Four strips of eight 0.2 mL tubes, at 9 mm pitch both ways, stand in this part while it takes them between 50 and 90 °C at 4.5 °C/s up and 3.5 °C/s down, and their fluorescence is read from above; the tubes have a 17° cone, 6 mm across at 11 mm above the tip. Below it lie two thermoelectric elements, 80 × 40 mm together, which with the samples add 11 J/K; a clamp frame, open 72 × 36 mm, presses it onto them with 1,680 N, bearing only outside a 75.9 × 39.5 mm seal groove and inside an 80.7 × 40.7 mm pocket. Measured up from its underside, a 3.7 mm high heater strip goes round it from 7 mm, a 1.5 mm probe enters 4 mm deep at the rear at 9 mm, and a rubber seal, open 70.3 × 34.3 mm, grips it from 11 mm. The need is 3,600 a year.

Every gram slows the ramps, so the block is small and bored out. It is milled from 6061-T6, which conducts well and is strong enough for the clamp, and weighs 59 g, or 53 J/K. With elements and samples, heating takes (53 + 11) × 4.5 = 288 W. The 21 bores between the wells, 5.5 mm wide and 11 mm deep, remove 15 g and so save 13.3 × 4.5 = 60 W. They leave 0.76 mm of wall just below the wells' lead-in.

The wells have the tubes' 17° cone and are 11 mm deep over a 1.5 mm floor. A tube seats on the cone with 0.5 mm free under its tip, so the walls always touch. The cones are polished to let the tubes go, and black anodising keeps stray light down.

A flange of 80 × 40 × 2 mm covers both elements and takes the clamp. If its two ends carry everything, each root sees 840 × 3.5 / (40 × 2² / 6) = 110 MPa, against a yield of about 276 MPa. The 71 × 35 mm body above it fills the rubber seal with 0.35 mm of grip all round.

The part in CadQuery (millimetres):

```python
"""Well block."""

from math import radians, tan
import cadquery as cq

BLOCK_FLANGE, BLOCK_BODY, BLOCK_R, POCKET_D, POCKET_DEPTH, PROBE_Z = (80, 40, 2), (71, 35, 12.5), 3, 5.5, 11, 9
PITCH, COLUMNS, ROWS = 9, 8, 4  # 0.2 mL strips of eight, at the 9 mm pitch of SBS ware
CONE, MOUTH, LEAD_IN, WELL_DEPTH = 17, 5.7, 0.5, 11  # the standard cone of the 0.2 mL tube


def well_radius(depth):
    return MOUTH / 2 - (depth - LEAD_IN) * tan(radians(CONE / 2))


def block(size, r):
    return cq.Workplane("XY").box(*size, centered=(True, True, False)).edges("|Z").fillet(r)


top = BLOCK_BODY[2]
well = (
    cq.Workplane("XZ")
    .polyline([
        (0, -WELL_DEPTH),
        (well_radius(WELL_DEPTH), -WELL_DEPTH),
        (MOUTH / 2, -LEAD_IN),
        (MOUTH / 2 + LEAD_IN, 0),
        (0, 0),
    ])
    .close()
    .revolve(360, (0, 0, 0), (0, 1, 0))
    .val()
)
wells = (
    cq.Workplane("XY", origin=(0, 0, top))
    .rarray(PITCH, PITCH, COLUMNS, ROWS)
    .eachpoint(lambda loc: well.moved(loc))
)
pockets = (  # lightening bores
    cq.Workplane("XY", origin=(0, 0, top))
    .rarray(PITCH, PITCH, COLUMNS - 1, ROWS - 1)
    .circle(POCKET_D / 2)
    .extrude(-POCKET_DEPTH)
)
probe = cq.Workplane("XZ", origin=(0, BLOCK_BODY[1] / 2, PROBE_Z)).circle(1.6 / 2).extrude(4)

result = (
    block(BLOCK_FLANGE, 1)
    .union(block(BLOCK_BODY, BLOCK_R))
    .cut(wells)
    .cut(pockets)
    .cut(probe)
)
```
